It closes the motor end of a vane vacuum pump's iron cylinder and carries one end of the rotor. In mm from the shaft axis at the cylinder's end: z to the motor, angles anticlockwise seen from there.

- Cylinder: bore 130, centred 9.95 out at 225°. About that centre: O-ring 135 × 3, M10 at radius 84 every 90°, 6 mm dowels at 76.5, 135° and 315°.
- The rotor's hand-set radial gap must return after service.
- Needle bearing 35 × 42 × 20 from z 0.5, carrying 1.4 kN; seal 35 × 52 × 7 from z 28.5.
- Vane slot roots, about 25 from the axis, must stay full of oil.
- Coupling housing: face z 32, centring 60, M8 at radius 38.5 every 90°.
- Oil feed: G1/8 at 225°, radius 91, z 24.
- Oil return: G1/8 at 300°, radius 62, z 16, into a closed cell.
- 1,200 a year.

Iron grows with heat as the cylinder does, so the dowels keep the rotor's gap when the pump is hot. The plate is sand cast and machined, and its running face is ground. Its dowel holes are reamed together with the cylinder after the gap is set.

The bearing seat is 41.98 mm, which grips the 42 mm cup. The load on it is 1,400 / (42 × 20) = 1.7 MPa.

Feed oil arrives through a 6 mm hole at z 24, between the bearing's end at 20.5 and the seal at 28.5. It must pass through the bearing to reach the rotor. A slot 1 mm deep then leads it into a ring channel, 24 to 36 mm from the axis and 5 mm deep, which joins the slot roots at every shaft angle.

The return port stops 3.5 mm short of the running face, and only a 3 mm hole opens into the cell. The O-ring groove is 2.34 mm deep, a squeeze of 22% with the faces in contact.

The part in CadQuery (millimetres):

```python
"""Drive plate. Its port takes the oil that comes back from the filters."""

from math import cos, radians, sin, tan
import cadquery as cq


def polar(r, angle, about=(0, 0)):
    return about[0] + r * cos(radians(angle)), about[1] + r * sin(radians(angle))


M8 = (8, 1.25)
G18 = (9.73, 0.907)
DIE_DRAFT = 2
STOCK = 2
BLEND = 3
LEAD_IN = 1.2
BORE = 130
ROTOR_D = 110
RADIAL_GAP = 0.05
SEAL_ANGLE = 45  # where the rotor all but touches the bore
OIL_ANGLE = SEAL_ANGLE + 180
ECCENTRIC = (BORE - ROTOR_D) / 2 - RADIAL_GAP
CENTRE = polar(ECCENTRIC, OIL_ANGLE)
BARREL_D = 164
LOBE_R = 12
LOBE_CIRCLE = 84
PLATE_RING = (135, 3)
DOWEL_D = 6
DOWEL_CIRCLE = 76.5
PLATE_SCREWS = [polar(LOBE_CIRCLE, a, CENTRE) for a in range(0, 360, 90)]
DOWELS = [polar(DOWEL_CIRCLE, SEAL_ANGLE + a, CENTRE) for a in (90, 270)]
PLATE_T, HUB_D, HUB_H, SPIGOT_D, SPIGOT_H, HUB_TAP = 18, 96, 32, 60, 36, 17
BEARING_SEAT = 41.98
SEAL_OD = 52
SEAL_Z = 28.5
HUB_SCREWS = [polar(38.5, a) for a in range(0, 360, 90)]
OIL_Z = 24
OIL_D = 6
OIL_DEPTH = 71
OIL_RIB_W = 22
OIL_FACE = 91
STUD_TAP = 9.5
OIL_RING, OIL_RING_W, OIL_RING_DEPTH, OIL_SLOT_W, OIL_SLOT_DEPTH = 30, 12, 5, 10, 1
CELL_HOLE_D, PORT_SEAT = 3, 18  # the 3 mm hole leads into a cell that is shut off from the inlet
CELL_PORT, CELL_HOLE, CELL_PORT_DEPTH, CELL_PORT_Z = polar(62, 300), polar(59.5, 300), 12.5, PLATE_T - STOCK


def level(z):
    return cq.Workplane("XY", origin=(0, 0, z))


def along_oil(r, z):
    """A plane parallel to XY with its x along the oil passage."""
    return cq.Workplane(cq.Plane(origin=(*polar(r, OIL_ANGLE), z), xDir=(*polar(1, OIL_ANGLE), 0), normal=(0, 0, 1)))


def hole(body, place, points, d, depth):
    return body.copyWorkplane(place).pushPoints(points).hole(d, depth)


def tapped(body, place, points, thread, depth):
    body = hole(body, place, points, thread[0], depth)
    return hole(body, place, points, round(thread[0] - thread[1], 1), depth + 3 * thread[1])


def turned(*outline):
    return cq.Workplane("XZ").polyline(outline).close().revolve(360, (0, 0, 0), (0, 1, 0))


def led_in(d, depth):
    """A bore with a 30 degree chamfer at its mouth."""
    mouth = d / 2 + LEAD_IN * tan(radians(30))
    return turned((0, 0), (mouth, 0), (d / 2, -LEAD_IN), (d / 2, -depth), (0, -depth))


def groove(ring):
    """Inner and outer radius and depth of the face groove for an O-ring (bore, cord)."""
    return ring[0] / 2, ring[0] / 2 + 1.35 * ring[1], 0.78 * ring[1]


def ring(inner, outer, z0, z1):
    return turned((inner, z0), (outer, z0), (outer, z1), (inner, z1))


def cone(d, z0, z1, draft=DIE_DRAFT):
    """A drafted boss, d across at z0."""
    return turned((0, z0), (d / 2, z0), (d / 2 - abs(z1 - z0) * tan(radians(draft)), z1), (0, z1))


def plate_body():
    """As cast. Both end plates come from one pattern, which is symmetric about the line of the eccentricity."""
    body = (
        cone(BARREL_D + 1, -STOCK, PLATE_T)
        .translate((*CENTRE, 0))
        .union(cone(HUB_D + 2, 0, HUB_H + STOCK))
        .edges(cq.selectors.NearestToPointSelector((0, 0, PLATE_T)))
        .fillet(BLEND)
    )
    lobe = cone(2 * LOBE_R + 2, -STOCK, PLATE_T + 1 + STOCK)
    for x, y in PLATE_SCREWS:
        body = body.union(lobe.translate((x, y, 0)))
    body = body.union(cone(SPIGOT_D + 2 * STOCK + 2, 0, SPIGOT_H + STOCK))
    reach = OIL_FACE + 2 * STOCK
    rib = (
        along_oil(reach / 2, -STOCK)
        .placeSketch(cq.Sketch().rect(reach, OIL_RIB_W).vertices().fillet(3))
        .extrude(HUB_H + 2 * STOCK, taper=DIE_DRAFT)
    )
    return body.union(rib)


def end_plate():
    inner, outer, deep = groove(PLATE_RING)
    plate = (
        plate_body()
        .cut(ring(inner, outer, 0, deep).translate((*CENTRE, 0)))
        .intersect(turned((0, 0), (2 * OIL_FACE, 0), (2 * OIL_FACE, HUB_H), (SPIGOT_D / 2, HUB_H), (SPIGOT_D / 2, SPIGOT_H), (0, SPIGOT_H)))
        .cut(level(PLATE_T + 1).pushPoints(PLATE_SCREWS).circle(LOBE_R + 2).extrude(4))
        .cut(led_in(SEAL_OD, SPIGOT_H - SEAL_Z).translate((0, 0, SPIGOT_H)))
        .cut(led_in(BEARING_SEAT, SPIGOT_H).rotate((0, 0, 0), (1, 0, 0), 180))
    )
    plate = tapped(plate, level(HUB_H), HUB_SCREWS, M8, HUB_TAP)
    plate = hole(plate, level(PLATE_T + 1), PLATE_SCREWS, 11, PLATE_T + 1)
    plate = hole(plate, level(PLATE_T + 1), DOWELS, DOWEL_D, PLATE_T + 1)

    oil_port = cq.Workplane(cq.Plane(origin=(*polar(OIL_FACE, OIL_ANGLE), OIL_Z), xDir=(0, 0, 1), normal=(*polar(1, OIL_ANGLE), 0)))
    plate = plate.cut(oil_port.box(60, 60, 6, centered=(True, True, False)))
    plate = tapped(plate, oil_port, [(0, 0)], G18, STUD_TAP)
    plate = hole(plate, oil_port, [(0, 0)], OIL_D, OIL_DEPTH)

    # joins the slots' roots and keeps them full of oil
    plate = plate.cut(ring(OIL_RING - OIL_RING_W / 2, OIL_RING + OIL_RING_W / 2, 0, OIL_RING_DEPTH))
    # leads oil from the bearing into that ring
    return plate.cut(along_oil(OIL_RING / 2, 0).slot2D(OIL_RING + OIL_SLOT_W, OIL_SLOT_W).extrude(OIL_SLOT_DEPTH))


plate = end_plate()
plate = hole(plate, level(PLATE_T), [CELL_PORT], PORT_SEAT, STOCK)
plate = hole(plate, level(CELL_PORT_Z), [CELL_PORT], G18[0], STUD_TAP)
plate = hole(plate, level(CELL_PORT_Z), [CELL_PORT], 8.8, CELL_PORT_DEPTH)
plate = hole(plate, level(PLATE_T), [CELL_HOLE], CELL_HOLE_D, PLATE_T)

result = plate
```
